A 20 mm aluminium tube with a 1 mm wall is clamped at six places under a drone. At each, a seat already holds one half of it, and this part closes the other half. From the tube's axis, the seat's two posts are 6.5 mm across, stand 14.5 mm to each side, and end 0.2 mm short of the tube's middle. An M2.5 screw comes through each post towards this part and needs an ordinary hexagon nut, 5 mm across flats, that cannot turn. The tube has a 4 mm hole facing this part and must not rotate or slide. Screws pull with about 250 N each, and the tube adds up to 80 N. Make 3,000 a year.

A thin band with an ear on each side does the job, moulded in glass-filled nylon. The band is 2.2 mm thick and 7 wide.

Each ear is an 8 mm boss with a hexagonal pocket, 5.1 mm across flats and 2.8 deep, that holds the nut while the screw turns. Two millimetres of floor remain under it.

A plain split clamp leaves the ears hanging over an open gap, and the screws then bend them. So a heel 0.35 mm high stands on each ear, from 16.2 mm outward, outside the screw. The open gap is 0.4 mm, so the heel comes down on the seat's post after only 0.05 mm, and the ear then works as a lever that draws the band onto the tube.

A 3.8 mm peg, 1 mm high, stands in the tube's hole and stops it turning and sliding, without reaching into the bore.

CAD program (CadQuery, mm):

```python
"""Keel cap. Its screws are tightened 0.15 N m past the torque that their locking patches take."""

import math
import cadquery as cq

DRAFT, PIN_DRAFT = 1, 0.6  # of walls, and of cored holes
CLAMP_GAP = 0.2  # each half of a clamp stops short of the tube's middle
CLEAR = {2.5: 2.8, 3: 3.4}  # clearance holes
TRAP_AF = 5.1  # pocket for an ISO 4032 M2.5 nut or an ISO 4762 M2.5 head
PEG_D = 3.8
PEG_HIGH = 1
KEEL_D = 20
BOSS_D = 8
HANGER_WIDTH = 7
HANGER_BOLT = 14.5
HANGER_WALL = 2.2
KEEL_CAP_HIGH = 5
TRAP_DEEP = 2.8
HEEL_AT, HEEL_HIGH = 1.7, 0.35  # outside each screw a heel of the cap comes down on the hanger, so that the ear levers the band tight


def tan(degrees):
    return math.tan(math.radians(degrees))


def saddle(diameter, wall, width, height, bolt, post, screw):
    """Half a clamp, above a tube along x: a shell on the tube and two bolt posts."""
    base = cq.Workplane("XY", origin=(0, 0, CLAMP_GAP))
    shell = base.rect(width, 2 * diameter).extrude(diameter, taper=DRAFT)
    shell = shell.intersect(cq.Workplane("YZ").circle(diameter / 2 + wall).extrude(width, both=True))
    posts = (
        base.pushPoints([(0, bolt), (0, -bolt)])
        .circle(post / 2)
        .extrude(height - CLAMP_GAP, taper=DRAFT)
    )
    half = shell.union(posts)
    for y in (bolt, -bolt):
        half = half.cut(
            cq.Workplane(
                obj=cq.Solid.makeCone(
                    CLEAR[screw] / 2 + height * tan(PIN_DRAFT),
                    CLEAR[screw] / 2,
                    height - CLAMP_GAP,
                    pnt=cq.Vector(0, y, CLAMP_GAP),
                )
            )
        )
    return half.cut(cq.Workplane("YZ").circle(diameter / 2).extrude(width, both=True))


def bolt_pocket(depth):
    """The pocket of an M2.5 head or nut, opening upward from z = 0."""
    across_corners = 1 / math.cos(math.radians(30))
    return (
        cq.Workplane("XY")
        .polygon(6, TRAP_AF * across_corners)
        .workplane(offset=depth)
        .polygon(6, (TRAP_AF + 2 * depth * tan(DRAFT)) * across_corners)
        .loft(ruled=True)
    )


cap = saddle(KEEL_D, HANGER_WALL, HANGER_WIDTH, KEEL_CAP_HIGH, HANGER_BOLT, BOSS_D, 2.5)

heel_plane = cq.Workplane("XY", origin=(0, 0, CLAMP_GAP))
heels = (
    heel_plane.pushPoints([(0, HANGER_BOLT), (0, -HANGER_BOLT)])
    .circle(BOSS_D / 2)
    .extrude(-HEEL_HIGH)
    .cut(heel_plane.rect(2 * BOSS_D, 2 * (HANGER_BOLT + HEEL_AT)).extrude(-HEEL_HIGH))
)
cap = cap.union(heels)

for side in (1, -1):
    cap = cap.cut(bolt_pocket(KEEL_D).translate((0, side * HANGER_BOLT, KEEL_CAP_HIGH - TRAP_DEEP)))

peg = (
    cq.Workplane("XY", origin=(0, 0, KEEL_D / 2 - PEG_HIGH))
    .circle(PEG_D / 2)
    .extrude(PEG_HIGH + HANGER_WALL / 2)
)
result = cap.union(peg)
```
